Draw a fold-away handle for the lid of a dust bin that sits deep in a cleaning robot. The owner folds it up and pulls the bin out with about 14 N.

Datum is the hinge line, which runs across the lid. Two lugs face each other 92.6 apart, each 3.2 thick with a 3.0 bore through it. The lid's plate lies 2.2 below the line, and two ribs across it, 16 before and behind, end 2.0 below. The lid's rim leaves 38 before and behind the line. The robot's own cover closes 3.2 above it.

The handle must lie flat to either side, be easy to catch with a fingertip, and go onto the finished lid without tools or extra pieces. One per robot, 60,000 a year.

Fitting without extra pieces means that the handle must spring into its lugs, so it is a single U moulded in ABS, with a pin on each leg.

The pins are 2.6 across and 2.2 long, with bevelled ends. To enter, each leg bends in by 2.0. The legs are 2.4 thick and 22 long up to the grip, so the strain is 1.5 x 2.4 x 2.0 / 22² = 1.5 %.

The handle reaches 30 from the hinge line, inside the 38 allowed, and its legs are 4 high, so they rest on the ribs and stay 1.2 under the cover.

The grip is 8 x 2, with both its outer edges bevelled by 0.5 over a depth of 1. Upright, the pull runs along the 8: 14 N in the middle of a 90 span bends it with 315 N mm / 19 mm³ = 17 MPa. Across the 2 it would be about 63 MPa, too much for ABS. The grip lies in the middle of the legs' height, 1 above and 1 below the hinge line. In the upper half it would leave 2.2 under it when it's folded to one side, but folded to the other side it would lie only 0.2 above the plate, and no fingertip would get under it. In the middle, the bevels leave 1.7 under its edge on either side for a fingertip's edge.

The part in build123d (millimetres):

```python
"""Bail."""

import functools
from build123d import *

SIDES = (1, -1)  # left, right
BAIL_HIGH = 4
BAIL_LEG = 2.4
BAIL_REACH = 22
BAIL_GRIP = 8
BAIL_THICK = 2  # of the grip
BAIL_BEVEL = 0.5
BAIL_BEVEL_DEEP = 1
BAIL_PIN = 2.6
BAIL_PIN_LONG = 2.2
BAIL_Y = 46.1


def outline(corners, plane=Plane.XZ):
    """A closed outline through corners (u, v), or (u, v, radius) where one is rounded."""
    with BuildSketch(plane) as sketch:
        with BuildLine():
            Polyline([c[:2] for c in corners], close=True)
        make_face()
        for u, v, r in (c for c in corners if len(c) == 3):
            fillet(sketch.vertices().sort_by_distance((u, v, 0))[0], r)
    return Sketch([face if face.normal_at().dot(plane.z_dir) > 0 else -face for face in sketch.sketch.faces()])


@functools.cache
def make_bail():
    """A fold-up handle, hinged along Y. Its legs spring its pins into the lid's lugs; lying to either side, its grip leaves room for a fingertip's edge."""
    r, half, edge = BAIL_HIGH / 2, BAIL_THICK / 2, BAIL_REACH + BAIL_GRIP
    leg = edge - r - BAIL_BEVEL  # the legs' round ends stay behind the grip's edge
    grip = [(-BAIL_REACH, -half), (-BAIL_REACH, half), (BAIL_BEVEL_DEEP - edge, half), (-edge, half - BAIL_BEVEL),
            (-edge, BAIL_BEVEL - half), (BAIL_BEVEL_DEEP - edge, -half)]
    with BuildPart() as bail:
        extrude(outline(grip), BAIL_Y, both=True)  # in the middle of the legs' height
        for s in SIDES:
            with BuildSketch(Plane.XZ.offset(-s * (BAIL_Y - BAIL_LEG / 2))):
                with Locations((-leg / 2, 0)):
                    SlotCenterToCenter(leg, BAIL_HIGH)
            extrude(amount=BAIL_LEG / 2, both=True)
            tip = BAIL_Y + BAIL_PIN_LONG
            revolve(outline([(0, s * BAIL_Y), (BAIL_PIN / 2, s * BAIL_Y), (BAIL_PIN / 2, s * (tip - 0.4)), (BAIL_PIN / 2 - 0.4, s * tip), (0, s * tip)], Plane.XY), Axis.Y)
    return bail.part


result = make_bail()
```
